A robot's head splits into a rear shell and a removable face; this is the face. Datum is the nodding axis, with f forward and z up. The head's outer form is given: 148 mm wide, from z = -1 to 179, with its nose line at f = 84. The split lies at f = 50.

Behind the face sit:

- a camera, 90 x 25 mm with round ends, centred at z = 123, front at f = 77;
- a lidar that needs a clear view at least ±42 mm wide from z = 60 to 90.

The face carries three glued inserts: a 2 mm pane, 86 x 22 mm, before the camera at f = 79.5 to 81.5; a light guide 5.5 mm wide round the view opening; and a light guide 82 mm wide along the brow at z = 158.

The rear shell offers screw places in the crown at x = ±18, f = 38, entered from above, on posts that end at z = 166, and one in the chin at x = 0, z = 14. It must come off for service. Indoors; 20 a year.

The form is free and curved, and 20 a year rules out a mould, so the face is printed in PA12 with a 2.5 mm wall and painted.

Two tongues reach back under the rear shell's crown, to f = 33. Tapping screws from above draw them up, and 9 mm bosses below give the threads 10 mm of depth. A third screw goes in through the chin from the front. With three screws out, the face pulls forward.

In front, both tongues run on into the sloping wall and end about 1 mm under its outside, so that they join it over their full 4 mm. If they started at f = 60, they would meet the wall only in their top 1 mm, and their undersides would stop 4 mm short of it.

The view opening runs from z = 27 to 99 and is 90 to 98 mm wide, with round corners. A rebate round it starts at f = 60 and seats the light guide with 0.2 mm of play; the brow guide has the same gap.

Behind the pane the wall is relieved to f = 77.5, which clears the camera by 0.2 mm at its ends and 0.7 mm above and below. The pane itself fits its opening with 0.1 mm all round. Along its lower edge, though, the wall ends at about f = 79.5, level with the pane's back: alone, it would leave nothing to hold the pane there. So the opening has a rim 2 mm wide all round, from f = 77.5 to 81.5, to which the whole edge is glued. Below the pane this rim stands up to 3 mm proud of the wall.

CAD program (FreeCAD, mm):

```python
"""Face shell. The origin lies on the nodding axis, and the face looks toward -y: f is -y."""

import FreeCAD as App
import Part
from FreeCAD import Vector
import math

SHELL = 2.5  # printed body shells
SCORE, SCORE_WIDTH = 0.6, 0.8  # panel lines in the covers
NEST = 0.2  # gap round what is laid into a printed piece
FAR = 400  # beyond any piece
HEAD = (  # rows are z, x0, x1, y0, y1, n
    (-1, -33, 33, -38, 38, 2.2),
    (8, -48, 48, -60, 56, 2.8),
    (22, -57, 57, -70, 67, 3.6),
    (50, -66, 66, -75, 73, 4.4),
    (80, -72, 72, -77, 76, 4.6),
    (106, -74, 74, -78, 77, 4.6),
    (128, -74, 74, -84, 76, 4.6),
    (150, -71, 71, -77, 72, 4.4),
    (166, -62, 62, -63, 60, 3.8),
    (175, -45, 45, -43, 41, 3),
    (179, -20, 20, -18, 18, 2.4),
)


def outline(*corners):
    """A polygon of corners (u, v), or (u, v, radius) where they are rounded."""
    points, turns = [Vector(c[0], c[1], 0) for c in corners], []
    for k, (corner, at) in enumerate(zip(corners, points)):
        back, on = (points[k - 1] - at).normalize(), (points[(k + 1) % len(points)] - at).normalize()
        if len(corner) < 3 or not corner[2]:
            turns.append((at,))
            continue
        radius, half = corner[2], math.acos(back.dot(on)) / 2
        crest = at + (back + on).normalize() * (radius / math.sin(half) - radius)
        turns.append((at + back * (radius / math.tan(half)), crest, at + on * (radius / math.tan(half))))
    return closed(turns)


def closed(turns):
    """A face from corners and three-point arcs, joined by straight lines."""
    edges = []
    for turn, following in zip(turns, turns[1:] + turns[:1]):
        if len(turn) == 3:
            edges.append(Part.Arc(*turn).toShape())
        if (following[0] - turn[-1]).Length > 1e-6:
            edges.append(Part.LineSegment(turn[-1], following[0]).toShape())
    return Part.Face(Part.Wire(edges))


def symmetric(*corners):
    """An outline from its corners on the +u side."""
    return outline(*corners, *((-c[0], *c[1:]) for c in reversed(corners) if c[0]))


def prism(axis, sketch, start=-FAR, end=FAR):
    """Extrudes a sketch between two places on an axis: u, v are x, z across "y"; x, y across "z"."""
    way = {"y": Vector(0, 1, 0), "z": Vector(0, 0, 1)}[axis]
    turn = App.Rotation(Vector(1, 0, 0), 90 if axis == "y" else 0)
    return sketch.transformed(App.Placement(way * start, turn).toMatrix()).extrude(way * (end - start))


def spline(points, first, last):
    """The poles of the smooth cubic through points at even parameters, with given derivatives at its ends."""
    count = len(points)
    factors, slopes = [0], [first]
    for k in range(1, count - 1):
        factors.append(1 / (4 - factors[-1]))
        slopes.append(((points[k + 1] - points[k - 1]) * 3 - slopes[-1]) * factors[-1])
    slopes.append(last)
    for k in range(count - 2, 0, -1):
        slopes[k] = slopes[k] - slopes[k + 1] * factors[k]
    poles = [points[0], points[0] + first * (1 / 3)]
    for k in range(1, count - 1):
        poles.append((points[k] + slopes[k] * (1 / 3)) * 2 - (points[k + 1] - slopes[k + 1] * (1 / 3)))
    return poles + [points[-1] - last * (1 / 3), points[-1]]


def station(z, x0, x1, y0, y1, n, mid):
    """The outline across Z at z, widest at mid. n: 2 an ellipse, 3 full, 6 nearly square."""
    x, half, edges = (x0 + x1) / 2, (x1 - x0) / 2, []
    turns = [k * math.pi / 400 for k in range(401)]
    rise = [abs(math.sin(t)) ** (2 / n) if 0 < k < 400 else 0 for k, t in enumerate(turns)]
    wide = [math.copysign(abs(math.cos(t)) ** (2 / n), math.cos(t)) for t in turns]
    for high in (y1 - mid, y0 - mid):
        fine = [Vector(x + half * w, mid + high * r, z) for w, r in zip(wide, rise)]
        run = [0]
        for a, b in zip(fine, fine[1:]):
            run.append(run[-1] + (b - a).Length)
        points, i = [fine[0]], 0
        for s in (run[-1] * k / 14 for k in range(1, 14)):
            while run[i + 1] <= s:
                i += 1
            points.append(fine[i] + (fine[i + 1] - fine[i]) * ((s - run[i]) / (run[i + 1] - run[i])))
        points.append(fine[-1])
        first, last = [Vector(0, math.copysign(run[-1] / 14, way * high), 0) for way in (1, -1)]
        poles = spline(points, first, last)
        if edges:
            poles.reverse()  # the second half runs back to the start
        curve = Part.BSplineCurve()
        curve.buildFromPolesMultsKnots(poles, [4] + [1] * 13 + [4], [float(k) for k in range(15)], False, 3)
        edges.append(curve.toShape())
    return Part.Wire(edges)


def even(rows):
    """Rows at even steps, on curves that pass through the given ones and never overshoot them."""
    steps = [math.hypot(b[0] - a[0], max(abs(v - u) for u, v in zip(a[1:5], b[1:5]))) for a, b in zip(rows, rows[1:])]
    rates = [[(v - u) / h for u, v in zip(a, b)] for a, b, h in zip(rows, rows[1:], steps)]
    between = ([2 * p * q / (p + q) if p * q > 0 else 0 for p, q in zip(a, b)] for a, b in zip(rates, rates[1:]))
    slopes, out, count = [rates[0], *between, rates[-1]], [], min(max(round(sum(steps) / 14), 12), 36)
    for i in range(count):
        s, k = i * sum(steps) / (count - 1), 0
        while k < len(steps) - 1 and s > steps[k]:
            s, k = s - steps[k], k + 1
        t, h = s / steps[k], steps[k]
        blend = (1 + 2 * t) * (1 - t) ** 2, t * t * (3 - 2 * t), t * (1 - t) ** 2 * h, t * t * (t - 1) * h
        out.append([sum(w * v for w, v in zip(blend, four)) for four in zip(rows[k], rows[k + 1], slopes[k], slopes[k + 1])])
    return out


def body(wall=0, shut=False):
    """A smooth solid through the rows of HEAD. With wall, the room inside, open at its ends; shut closes its top."""
    rows = [(*r, (r[3] + r[4]) / 2) for r in HEAD]
    near = [(rows[max(k - 1, 0)], rows[min(k + 1, len(rows) - 1)]) for k in range(len(rows))]
    insets = [[wall * min(math.hypot(1, (b[i] - a[i]) / (b[0] - a[0])), 3) for i in range(1, 5)] for a, b in near]
    rows = [(r[0], r[1] + i[0], r[2] - i[1], r[3] + i[2], r[4] - i[3], *r[5:]) for r, i in zip(rows, insets)]
    if wall:
        rows[0] = (rows[0][0] - 1, *rows[0][1:])
        rows[-1] = (rows[-1][0] + (-wall if shut else 1), *rows[-1][1:])
    return Part.makeLoft([station(*r) for r in even(rows)], True, False, False, 8)


HEAD_FLOOR, HEAD_ROOF, FACE_SPLIT = (23, 27), (99, 102), -50
CAMERA_Z = 123
CROWN_SCREWS, CROWN_JOINT = ((-18, -38), (18, -38)), 166  # 2.9x9.5 tapping screws
CHIN_SCREW_Z = 14
LIGHT_Y, BROW_Z = 60, 158  # back and height of the head's light guides
REBATE_ENDS = (29, 20), (29, 40), (45, 80), (45, 104)  # floor and roof end square in the face light's rebate


def face_opening(wider=0):
    return symmetric((45 + wider, HEAD_FLOOR[1] - wider, 34 + wider), (49 + wider, HEAD_ROOF[0] + wider, 16 + wider))


def brow(z, gap=0):
    return symmetric((0, z + 1 - gap, 170), (41 + gap, z - 8 - gap, 2.5), (41 + gap, z - 2 + gap, 2.5), (0, z + 7 + gap, 170))


def sensor_window(gap=0):
    radius = 11 + gap
    right = [Vector(32, CAMERA_Z - radius, 0), Vector(32 + radius, CAMERA_Z, 0), Vector(32, CAMERA_Z + radius, 0)]
    left = [Vector(-32, CAMERA_Z + radius, 0), Vector(-32 - radius, CAMERA_Z, 0), Vector(-32, CAMERA_Z - radius, 0)]
    return closed([right, left])


# the front of the head, hollow above and below the pillars
face = body().common(Part.makeBox(2 * FAR, FAR, 2 * FAR, Vector(-FAR, FACE_SPLIT - FAR, -FAR)))
pillars = Part.makeBox(FAR, FAR, HEAD_ROOF[1] - HEAD_FLOOR[0], Vector(-FAR / 2, -FAR / 2, HEAD_FLOOR[0]))
pillars = pillars.cut(prism("y", symmetric(*REBATE_ENDS), -LIGHT_Y, -FAR))
chin_post = Part.makeBox(10, 43, 21, Vector(-5, -80, 9))
face = face.cut(body(SHELL, True).cut(pillars).cut(chin_post))

# a panel line, down to the body under it
ring_line = Part.makeCylinder(FAR / 2, SCORE_WIDTH, Vector(0, 0, 72))
face = face.cut(ring_line.cut(body(SCORE)))

face = face.cut(prism("y", face_opening()))
face = face.cut(prism("y", face_opening(5.5 + NEST), -LIGHT_Y, -FAR))
# becomes the pane's rim, 2 wide, once the next two cuts have opened it
face = face.fuse(prism("y", sensor_window(2.1), -77, -81.5)).removeSplitter()
for sketch in brow(BROW_Z, NEST), sensor_window(0.1):
    face = face.cut(prism("y", sketch, -55, -FAR))
face = face.cut(prism("y", sensor_window(2.2), -55, -77.5))

# chin screw, with its head 3 in front of the joint
face = face.cut(Part.makeCylinder(3.4 / 2, 3.1, Vector(0, FACE_SPLIT - 3, CHIN_SCREW_Z), Vector(0, 1, 0)))
face = face.cut(Part.makeCylinder(6.2 / 2, 20, Vector(0, FACE_SPLIT - 23, CHIN_SCREW_Z), Vector(0, 1, 0)))

under_skin = body(1)
for x, y in CROWN_SCREWS:
    tongue = outline((x - 5, -70), (x + 5, -70), (x + 5, y + 5, 3), (x - 5, y + 5, 3))
    # they end in the wall, 1 under its outside
    face = face.fuse(prism("z", tongue, 162, CROWN_JOINT).common(under_skin))
    face = face.fuse(Part.makeCylinder(9 / 2, 6, Vector(x, y, 156))).removeSplitter()
for x, y in CROWN_SCREWS:
    face = face.cut(Part.makeCylinder(2.3 / 2, 10.8, Vector(x, y, CROWN_JOINT - 10.7)))

result = face.removeSplitter()
Part.show(result)
```
